A user sets the grinding gap of a hand mill with this screw. Distances are from the outer face of the yoke it runs in.

- Yoke: M8 × 1.25 thread from the face to 11 mm deep, then a 10 mm bore.
- It pushes a hard 6 mm ball fixed in the end of the turning shaft. The ball's tip lies 15.5 mm deep with the burrs touching and 11.5 mm deep at the widest gap.
- Thrust from the grain: 500 N, with the ball turning against the screw at 60 rpm.
- A wing lock nut on the same thread, 9.5 mm high at its hub, sits against the face. Its wings reach 16.5 mm out and 24.5 mm from the axis. It must back off one turn at any setting.
- Turned by bare fingers, often floury or wet.
- Yearly need: 5,000.

Two demands settle the material: a head that fingers can turn, and a point that survives a ball rubbing under 500 N. C45 is forged for the first and induction hardened at the tip for the second.

The head is a flat oval, 25 × 18 × 5 mm, lying in the forging's parting plane with 5° of draft. With the burrs touching it still stands 2.5 mm beyond the lock nut's wings, which is room for the nut to back off one turn of 1.25 mm.

The thread runs to 30 mm from the tip, enough for the yoke, the lock nut and the travel. The point is 6 mm in diameter and 2 mm long. It has a 140° dimple, 4 mm wide, that centres the ball. Contact is at a radius of 3 × cos 70° = 1 mm, so friction there costs only about 0.1 N m. The thrust itself is light for an M8 screw: 500 N / 33 mm² = 15 MPa.

The model, in OpenSCAD:

```openscad
/*
Thumbscrew, with the rim of its tip at z = 0 and its head toward +z.

SHAFT_TIP, BALL_AT, ADJUSTER_TIP and PADDLE_AT (the head's middle) are places along the shaft's axis
with the burrs 1 mm apart. On that scale the yoke's outer face is at -62, and deeper is toward 0.
*/

$fn = 96;

FORGE_DRAFT = 5;
SHAFT_TIP = -46;
BALL_D = 6;
BALL_OUT = 1.5;
ADJUSTER = 8;
PADDLE_AT = -91;
PADDLE_W = 25;
PADDLE_H = 18;
PADDLE_T = 5;
// the hard point and its seat for the ball
POINT_D = 6;
POINT_L = 2;
DIMPLE_D = 4;
DIMPLE_ANGLE = 140;
BALL_AT = SHAFT_TIP - BALL_OUT + BALL_D / 2;
DIMPLE_DEPTH = DIMPLE_D / 2 / tan(DIMPLE_ANGLE / 2);
ADJUSTER_TIP = BALL_AT - BALL_D / 2 / sin(DIMPLE_ANGLE / 2) + DIMPLE_DEPTH;
PADDLE_UP = ADJUSTER_TIP - PADDLE_AT;

function arc(center, r, from, to, steps = 24) =
    [for (i = [0:steps])
        let (a = from + (to - from) * i / steps)
        center + r * [cos(a), sin(a)]];

// A plate that narrows both ways from the parting at y = 0, with rounded edges.
module drafted(width, height, thickness, edge, angle) {
    y = thickness / 2 - edge;
    r = height / 2 - y * tan(angle) - edge / cos(angle);
    translate([0, 0, PADDLE_UP])
        hull()
            for (side = [-1, 1])
                translate([side * (width - height) / 2, 0, 0])
                    rotate([90, 0, 0])
                        rotate_extrude()
                            polygon([
                                [0, -thickness / 2],
                                each arc([r, -y], edge, -90, -angle),
                                [height / 2, 0],
                                each arc([r, y], edge, angle, 90),
                                [0, thickness / 2]
                            ]);
}

// The oval head and its neck, on an end that is given as corners [r, z].
module thumbscrew(end) {
    neck = PADDLE_UP - PADDLE_H / 2;
    slope = atan2(ADJUSTER / 2 - 1.5, 5);
    setback = 3 * tan(slope / 2);  // from the neck's corner to the ends of its 3 mm round
    drafted(PADDLE_W, PADDLE_H, PADDLE_T, 1.5, FORGE_DRAFT);
    rotate_extrude()
        polygon([
            each end,
            each arc([ADJUSTER / 2 - 3, neck - setback], 3, 0, slope),
            [1.5, neck + 5],
            [0, neck + 5]
        ]);
}

thumbscrew([
    [0, DIMPLE_DEPTH],
    [DIMPLE_D / 2, 0],
    [POINT_D / 2, 0],
    [POINT_D / 2, POINT_L],
    [ADJUSTER / 2, POINT_L + 1]
]);
```
